- Backs up the thin rear wall of a grill lid where a hinge is screwed on.
- Datum: the height of the hinge pin, on the hinge's centreline. The wall is 0.8 mm sheet, flat inside from 7.6 mm to 183 mm above the pin, between a lower hem and the curve of the roof.
- Two M5 screws pass through at 27 and 53 mm. Their flange nuts, 11.8 mm across, tighten against this part.
- The flange of the lid's end starts 12.5 mm to one side of the centreline.
- When the lid stands open, each hinge feeds in 3.9 N·m.
- It is fixed for good inside the lid, in heat and smoke.
- 40,000 a year.

On its own, a 60 mm wide strip of 0.8 mm sheet would see 3,900 / 6.4 = 610 MPa from the open lid. The moment has to reach the folded hem and the curved roof, which are stiff.

So I run a channel nearly the full height of the flat, from 8 to 182 mm. It is 20 mm wide with 12 mm flanges in 1.5 mm DC01. Its section modulus is about 104 mm³, which brings the stress down to 37 MPa.

The width is a compromise. Half of it, 10 mm, leaves 2.5 mm to the lid end's flange, while the flat between the inside bends is still 14 mm, enough for the nuts. The flanges point into the lid, so the web lies against the sheet for spot welding. Two 5.5 mm holes take the screws.

It is pierced, bent and parted in a progressive die, and painted with the lid after welding.

CAD program (CadQuery, mm):

```python
"""Lid stiffener."""

import cadquery as cq

M5 = 5.5
HINGE_SCREWS = (27, 53)
STIFFENER_W = 20
STIFFENER_H = 12
STIFFENER_T = 1.5
LID_STIFFENER = (8, 182)


def stiffener(start, end):
    """A channel inside the sheet, which carries a hinge's moment to the folds. Along +z from the pin's height, open to +x"""
    t = STIFFENER_T
    inside = (
        cq.Workplane("XY", origin=(t, 0, start))
        .box(STIFFENER_H, STIFFENER_W - 2 * t, end - start, centered=(False, True, False))
        .edges("|Z and <X")
        .fillet(t)
    )
    return (
        cq.Workplane("XY", origin=(0, 0, start))
        .box(STIFFENER_H, STIFFENER_W, end - start, centered=(False, True, False))
        .edges("|Z and <X")
        .fillet(2 * t)
        .cut(inside)
        .copyWorkplane(cq.Workplane("YZ"))
        .pushPoints([(0, z) for z in HINGE_SCREWS])
        .circle(M5 / 2)
        .cutBlind(STIFFENER_H)
    )


result = stiffener(*LID_STIFFENER)
```
